A vacuum pump leaves the factory baked at 350 °C, evacuated and sealed, and this part is the way out for its last gas and then the seal. It is brazed into a steel insert, in a seat 16.1 mm across and 6 mm deep above a 13 mm through hole. The pumping station grips a round end during the bake and then closes the part with two round jaws of 6 mm radius, with no leak and no valve left behind.

Oxygen-free copper is soft enough to weld to itself cold under the jaws, and it gives off no gas that would spoil a braze or the vacuum. A stock tube of 16 x 1.5 mm fits the seat with 0.1 mm for the filler and carries on the insert's 13 mm bore.

It is brazed in as a plain sawn tube, 50 mm longer than the finished part, so that the station has a round tail to hold. The jaws then squeeze two walls, 3 mm of copper, down to an edge of 0.2 mm, where the tail parts. Behind that edge the walls are closed over about 4 mm.

The finished tube is 57 mm long. Its last 22 mm change from round to a flat about 24 mm wide, which leaves the first 35 mm, and the braze, undeformed.

The part in build123d (millimetres):

```python
"""Pinch tube."""

from math import pi
from build123d import *

PINCH_D = 16
PINCH_WALL = 1.5
PINCH_L = 57
PINCH_TAPER = 22
PINCH_EDGE = 0.2
JAW_R = 6
PINCH_W = pi * (PINCH_D - PINCH_WALL) / 2 + PINCH_WALL


def barrel(d, z0, z1, mode=Mode.ADD):
    with Locations((0, 0, (z0 + z1) / 2)):
        Cylinder(d / 2, abs(z1 - z0), mode=mode)


def pinch_form(inset):
    """All within the pinched tube's outer skin (inset 0) or inner skin (inset PINCH_WALL), which closes between the jaws."""
    with BuildPart() as p:
        barrel(PINCH_D - 2 * inset, 0, PINCH_L - PINCH_TAPER)
        with BuildSketch(Plane.XY.offset(PINCH_L - PINCH_TAPER)):
            Circle(PINCH_D / 2 - inset)
        with BuildSketch(Plane.XY.offset(PINCH_L)):
            Ellipse(PINCH_W / 2 - inset, PINCH_D / 4 - inset)
        loft()
        with BuildSketch(Plane.YZ), Locations((0, PINCH_L)), GridLocations(2 * JAW_R + PINCH_EDGE, 0, 2, 1):
            Circle(JAW_R + inset)
        extrude(amount=PINCH_W, both=True, mode=Mode.SUBTRACT)
    return p.part


with BuildPart() as p:  # cold welded shut and parted after the bake
    add(pinch_form(0))
    add(pinch_form(PINCH_WALL), mode=Mode.SUBTRACT)

result = p.part
```
